- Links one arm's fuse to that arm's power socket in a drone.
- The socket's 6 mm pin is soldered in. The fuse's M5 bolt is 22 mm from it, screwed in from above.
- The fuse's other end lies on a main bar whose top is 3.04 mm above the shared insulating carrier; both ends must be level. The carrier has a recess under the bolt.
- Three of these stand side by side at 24 mm pitch, each live on its own circuit. Along the line from pin to bolt, other live bars begin 12 mm behind the pin and 18 mm beyond the bolt. Keep 5 mm of air everywhere.
- 58 A in hover, 155 A for moments.
- 900 a year.

The 24 mm pitch sets the width: at 18 mm, neighbours have 6 mm of air between them. Lengthwise the strip ends 6 mm behind the pin and 9 mm beyond the bolt, 37 mm in all, which keeps 6 and 9 mm to the other bars.

It is cut from the same 3.04 mm copper as the main bar, so the fuse lies flat on both. That gives 55 mm² of section, about 1 A/mm² in hover and under 3 at the peak, so heat is no concern here. The bolt goes into a clinch nut in a 6.4 mm hole, metal on metal, and the pin into a 6.2 mm hole with room for solder. The strip needs no screw of its own, since socket and fuse hold its two ends. It is laser-cut and tinned.

The part in build123d (millimetres):

```python
"""Fuse pad. y is counted from the carrier's middle line: the bolt is at y = 8, the pin at y = -14. The underside, z = 0, lies on the carrier."""

from build123d import *

BAR = 3.04
PAD_Y = 8
STRIP_W = 18
STRIP_Y = (-20, 17)
PLUG_Y = -24
PIN_Y = 10
CLINCH = {4: (5.4, 7.9, 2), 5: (6.4, 8.7, 2), 6: (8.7, 11, 4)}  # a clinch nut's hole, diameter and height


def pierce(*patterns):
    """Round holes in the sketch that is being drawn, from (diameter, places) pairs."""
    for d, places in patterns:
        with Locations(*places):
            Circle(d / 2, mode=Mode.SUBTRACT)


STRIP_MID = sum(STRIP_Y) / 2
PIN_HOLE = 6.2


def strip(*holes):
    """A short bar across the carrier's middle lane, with holes (diameter, y)."""
    with BuildPart() as bar:
        with BuildSketch():
            with Locations((0, STRIP_MID)):
                RectangleRounded(STRIP_W, STRIP_Y[1] - STRIP_Y[0], 2)
            pierce(*[(d, [(0, y)]) for d, y in holes])
        extrude(amount=BAR)
    return bar.part


result = strip((CLINCH[5][0], PAD_Y), (PIN_HOLE, PLUG_Y + PIN_Y))
```
